Design the far upright of a small milling gantry; one a year. It joins the cross beam to the long-axis carriages. Measure forward from the beam plate's rear face and up from the top of the 10 mm plate that ties both uprights below.

- Inner face: two carriages, centres 40 and 150 forward, 77.5 up, each 77.5 long with four M5 on 36 x 32.
- Inner face: the beam plate's end, 0 to 15 forward, 300 to 420 up.
- A 16 mm ball screw passes 38 forward, 380 up. Its bearing block sits outside, with M5 holes 46 apart, level with the axis and 18 above. It must be aligned from outside once the beam is on.
- Outside: a cable anchor (two M5, 73 and 93 forward, 338 up) and an M4 earth terminal.
- Inside: a limit switch, two M2 9.5 apart, centred 38 forward, 9.1 up.

It takes 100 N across the bed at the beam, and should bend under 0.1 mm. Chips and dust.

Stiffness decides the thickness. From carriage line to beam is 222.5 mm. With 100 N at the end, a 20 mm plate about 158 wide bends 0.05 mm; 15 mm would give 0.12 and miss the limit.

I mill it from 6061-T6 plate. The foot is 190 wide to back both carriages. Above 137 mm the front edge slants in to 135 at the top, 420 up, where only the beam, screw and cable anchor need support.

Three counterbored M6 screws and two 8 mm dowels hold the beam's end. The dowel holes are reamed with the beam in place, so they fix it square. Three M6 threads in the lower edge take the tie plate.

The bearing block's holes are 6 mm for M5 screws. Square nuts sit in 10 mm deep slots in the inner face, which stop them turning but let them float. The block can then be shifted and tightened from outside. A 20 mm hole clears the screw.

The part in FreeCAD (millimetres):

```python
"""Far cheek: the brief's far upright.

Its x runs forward from a line 95 ahead of the beam plate's rear face, y up from the tie plate's top, and z inward from the outer face."""

import math
import FreeCAD as App
import Part
from FreeCAD import Vector

EY, EZ = Vector(0, 1, 0), Vector(0, 0, 1)
SIDES = (-1, 1)
PITCH = {2: 0.4, 3: 0.5, 4: 0.7, 5: 0.8, 6: 1, 8: 1.25, 12: 1.75}
TAP_DRILL = {2: 1.6, 3: 2.5, 4: 3.3, 5: 4.2, 6: 5, 8: 6.8, 12: 10.2}
CLEARANCE = {2: 2.4, 3: 3.4, 4: 4.5, 5: 5.5, 6: 6.6, 8: 9, 12: 13.5}
COUNTERBORE = {3: 6, 4: 8, 5: 10, 6: 11, 8: 15}
SQUARE_NUT_W = 8  # DIN 557 M5
LOCK_WASHER_T = 0.8
LEAD_IN = 0.5  # chamfer at the mouth of each seat
DOWEL_SLIP = 0.03
CELL = 45
GUIDE_20 = {"screw": 5, "along": 36, "across": 32}
GUIDE_30 = {"top": 45}
BED_UNDER = 45
BED_TOP = BED_UNDER + 2 * CELL
UPPER_SLOT, LOWER_SLOT = BED_TOP - CELL / 2, BED_UNDER + CELL / 2
GANTRY_X = -409
PLATE_T, PLATE_W = 15, 120
CHEEK_W, CHEEK_TOP_W, CHEEK_H, CHEEK_KNEE, CHEEK_T = 190, 135, 420, 137, 20
CHEEK_REAR = GANTRY_X - CHEEK_W / 2
X_BLOCK_PITCH = 110
BEAM_UNDER = BED_TOP + 200
BEAM_TOP = BEAM_UNDER + PLATE_W
BEAM_FACE = CHEEK_REAR + PLATE_T
CHEEK_UNDER = BEAM_TOP - CHEEK_H
UNDER_T = 10
UNDER_SCREW_PITCH = 68
BEAM_SCREW_Z = (10, 50, 112)
BEAM_DOWEL_Z = (35, 63)  # reamed through cheek and plate once the gantry is square
X_ANCHOR_X = GANTRY_X - 12
X_ANCHOR_Z = 349
X_ANCHOR_SCREW = (10, 24)
A_REAR = BEAM_FACE + GUIDE_30["top"]
SCREW_WAY = 20
HOUSING_H = 22  # centre height
Y_SCREW_X, Y_SCREW_Z = A_REAR - HOUSING_H, BEAM_TOP - 40
SUPPORT_ACROSS = 46
SUPPORT_ROWS = (0, -18)
SUPPORT_PLAY, NUT_SLOT_DEEP = 1, 10  # the cheeks' holes are oversize and their nuts float in slots, so the Y screw is aligned from outside
SWITCH_T = 6.4
SWITCH_HOLES = 9.5
PRESSED = 14.4  # the roller's crest on a ramp: it switches at 14.8 and bottoms at 14
X_SWITCH_X = -57
RAMP_FACE = 9
LUG_T = 1.6
GANTRY_EARTH_X = GANTRY_X - 51
GANTRY_EARTH_Z = 320


def spaced(pitch, count):
    return [(k - (count - 1) / 2) * pitch for k in range(count)]


def on_cheek(x, z, deep=0):
    """The machine's x and z in the cheek's own coordinates, so deep from its outer face."""
    return Vector(x - GANTRY_X, z - CHEEK_UNDER, deep)


def passing(d, at):
    """A plain hole through the cheek, from its outer face."""
    return [Part.makeCylinder(d / 2, CHEEK_T, at, EZ)]


def counterbored(d, at, sink):
    return passing(CLEARANCE[d], at) + [Part.makeCylinder(COUNTERBORE[d] / 2, sink, at, EZ)]


def tapping(d, at, into, length, grip):
    """The thread that a screw goes into: blind and 1.5 pitches past the tip."""
    depth = math.ceil(length - grip + 1.5 * PITCH[d])
    return [Part.makeCylinder(d / 2, depth, at, into),
            Part.makeCylinder(TAP_DRILL[d] / 2, depth + 2 * PITCH[d], at, into)]


def dowel_seat(d, at):
    mouth = d / 2 + LEAD_IN
    return passing(d + DOWEL_SLIP, at) + [Part.makeCone(mouth, 0, mouth, at, EZ)]


def nut_slot(middle):
    """Keeps two square nuts from turning, and lets them float."""
    width, rows = SQUARE_NUT_W + SUPPORT_PLAY, SUPPORT_ROWS[0] - SUPPORT_ROWS[1]
    r, half = width / 2, (rows + width) / 2  # half the distance between the end arcs' centres
    a, b = middle + Vector(-r, -half, 0), middle + Vector(-r, half, 0)
    c, d = middle + Vector(r, half, 0), middle + Vector(r, -half, 0)
    wire = Part.Wire([
        Part.LineSegment(a, b).toShape(),
        Part.Arc(b, middle + Vector(0, half + r, 0), c).toShape(),
        Part.LineSegment(c, d).toShape(),
        Part.Arc(d, middle + Vector(0, -half - r, 0), a).toShape(),
    ])
    return Part.Face(wire).extrude(Vector(0, 0, -NUT_SLOT_DEEP))


def cheek_outline():
    rear = -CHEEK_W / 2
    corners = [(rear, 0), (-rear, 0), (-rear, CHEEK_KNEE), (rear + CHEEK_TOP_W, CHEEK_H), (rear, CHEEK_H), (rear, 0)]
    return Part.Face(Part.makePolygon([Vector(x, y, 0) for x, y in corners]))


tools = []

# X guide blocks
for block in SIDES:
    for e in SIDES:
        for s in SIDES:
            x = GANTRY_X + block * X_BLOCK_PITCH / 2 + e * GUIDE_20["along"] / 2
            tools += passing(CLEARANCE[GUIDE_20["screw"]], on_cheek(x, UPPER_SLOT + s * GUIDE_20["across"] / 2))

# beam plate
for z in BEAM_SCREW_Z:
    tools += counterbored(6, on_cheek(CHEEK_REAR + PLATE_T / 2, BEAM_UNDER + z), 6.5)
for z in BEAM_DOWEL_Z:
    tools += dowel_seat(8, on_cheek(CHEEK_REAR + PLATE_T / 2, BEAM_UNDER + z))

# Y screw and its support
tools += passing(SCREW_WAY, on_cheek(Y_SCREW_X, Y_SCREW_Z))
for s in SIDES:
    x = Y_SCREW_X + s * SUPPORT_ACROSS / 2
    for row in SUPPORT_ROWS:
        tools += passing(5 + SUPPORT_PLAY, on_cheek(x, Y_SCREW_Z - row))
    tools.append(nut_slot(on_cheek(x, Y_SCREW_Z - sum(SUPPORT_ROWS) / 2, CHEEK_T)))

# tie plate, from below
for x in spaced(UNDER_SCREW_PITCH, 3):
    tools += tapping(6, Vector(x, 0, CHEEK_T / 2), EY, 25, UNDER_T)

# X anchor, tapped through
for s in SIDES:
    tools += passing(5, on_cheek(X_ANCHOR_X + s * X_ANCHOR_SCREW[0], X_ANCHOR_Z + X_ANCHOR_SCREW[1]))

# X switch, on the inner face
for x in spaced(SWITCH_HOLES, 2):
    at = on_cheek(GANTRY_X + X_SWITCH_X + x, LOWER_SLOT - RAMP_FACE - PRESSED, CHEEK_T)
    tools += tapping(2, at, Vector(0, 0, -1), 10, SWITCH_T)

# the earth lug has a screw of its own, with a serrated washer
tools += tapping(4, on_cheek(GANTRY_EARTH_X, GANTRY_EARTH_Z), EZ, 12, LUG_T + LOCK_WASHER_T)

cheek = cheek_outline().extrude(Vector(0, 0, CHEEK_T))
for tool in tools:
    cheek = cheek.cut(tool)

result = cheek.removeSplitter()
Part.show(result)
```
